Two 1.9 mm plates form the body of a spraying drone, and posts hold them 70 mm apart. Please design the post. An M3 screw enters each end through a 3.4 mm hole in the plate and reaches up to 6.1 mm into the post. Allow for about 1 kN of pull from tightening each one. The arms' own clamps carry the flight loads, so the post only keeps the plates at their distance. At the tightest place a wall stands 6 mm from the post's axis. Some posts are outside that wall, in chemical mist and wash water. Half of the top screws come out whenever the bay is opened. We use 1,600 a year.

This is a spacer with a thread in each end, so its length is what matters: 70 mm between faces. I turn it from 6.35 mm bar in 6061 and leave the bar's own diameter, so only the ends are worked. That radius of 3.2 mm leaves 2.8 mm to the nearest wall.

Round an M3 thread there remain 24.6 mm² of metal. The 1 kN from the screw puts 41 MPa on it, far below what 6061 bears. Each end has 10 mm of full thread, so a 6.1 mm screw can't bottom, and the drill goes 1.5 mm deeper for the tap. A through hole would only add drilling. The rims have a 0.3 mm chamfer, so that no burr holds the post off the plate. Anodising protects the posts that stand in the mist.

The model, in FreeCAD:

```python
"""Standoff."""

import FreeCAD as App
import Part
from FreeCAD import Vector

PITCH = {3: 0.5, 4: 0.7, 5: 0.8, 8: 1.25}
TAP_DRILL = {3: 2.5, 4: 3.3, 5: 4.2, 8: 6.8}
BODY_GAP = 70
STANDOFF_D = 6.35
POST_THREAD = 10


def drilled(body, origin, direction, d, depth):
    return body.cut(Part.makeCylinder(d / 2, depth, origin, -direction))


def drill_depth(size, thread):
    return thread + 3 * PITCH[size]


def tapped(body, origin, direction, size, thread):
    body = drilled(body, origin, direction, size, thread)
    return drilled(body, origin, direction, TAP_DRILL[size], drill_depth(size, thread))


def post(d, length, size, both_ends):
    rod = Part.makeCylinder(d / 2, length)
    rod = rod.makeChamfer(0.3, [e for e in rod.Edges if isinstance(e.Curve, Part.Circle)])
    rod = tapped(rod, Vector(0, 0, 0), Vector(0, 0, -1), size, POST_THREAD)
    if both_ends:
        rod = tapped(rod, Vector(0, 0, length), Vector(0, 0, 1), size, POST_THREAD)
    return rod


STANDOFF = (STANDOFF_D, BODY_GAP, 3, True)

result = post(*STANDOFF)
Part.show(result)
```
